About 45 W has to pass from the back of a motor controller's circuit board into its aluminium lid, across a 1.8 mm gap, without touching live metal to the lid. The board is 142 × 56 mm. Measured from its centre, spacers 7 mm in diameter stand at ±66.5 mm lengthwise and ±23.5 mm across. Plug sockets at 52 V poke through 7 mm holes: two at 13 mm lengthwise, 5.5 mm to either side of the centre line, and three at 39.5 mm, on the line and 13 mm to either side. They need free air behind them. The aircraft vibrates and works from −20 to 45 °C. Yearly need: 16,000.

A soft, electrically insulating sheet fills the gap and evens out solder joints, which a hard spacer or bare grease would not do over 1.8 mm. I choose filled silicone, 2 mm thick, so screwing the board to the lid's spacers squeezes it by 0.2 mm and keeps it in contact without bending the board much.

The pad covers 122 × 52 mm and stops 2 mm short of the spacers. Two windows, 11 × 22 mm and 11 × 37 mm, leave 2 mm round the socket holes. About 5700 mm² remains. At 3 W/m·K, 45 W × 0.0018 / (3 × 0.0057) is a rise of about 5 °C.

The outline has rounded corners and only two openings, so a steel-rule die cuts it from sheet in one stroke.

The part in FreeCAD (millimetres):

```python
"""Thermal pad."""

import FreeCAD as App
import Part
from FreeCAD import Vector

PAD_T = 2
ESC_FEED_X = 13
ESC_FEED_YS = (5.5, -5.5)
ESC_PHASE_X = 39.5
ESC_PHASE_YS = (-13, 0, 13)
BULLET_ROOM = 11


def rounded_plate(at, size, radius):
    """A plate of the pad's thickness, centred on a point, with its upright edges rounded."""
    corner = Vector(at[0] - size[0] / 2, at[1] - size[1] / 2, 0)
    plate = Part.makeBox(size[0], size[1], PAD_T, corner)
    upright = [e for e in plate.Edges if abs(e.BoundBox.ZLength - PAD_T) < 0.01]
    return plate.makeFillet(radius, upright)


BULLET_ROOMS = [((x, 0), (BULLET_ROOM, 2 * max(ys) + BULLET_ROOM)) for x, ys in ((ESC_FEED_X, ESC_FEED_YS), (ESC_PHASE_X, ESC_PHASE_YS))]
PAD_EDGE = rounded_plate((0, 0), (2 * 61, 2 * 26), 3)
PAD_WINDOWS = [rounded_plate(at, size, 4) for at, size in BULLET_ROOMS]

result = PAD_EDGE.cut(PAD_WINDOWS)
Part.show(result)
```
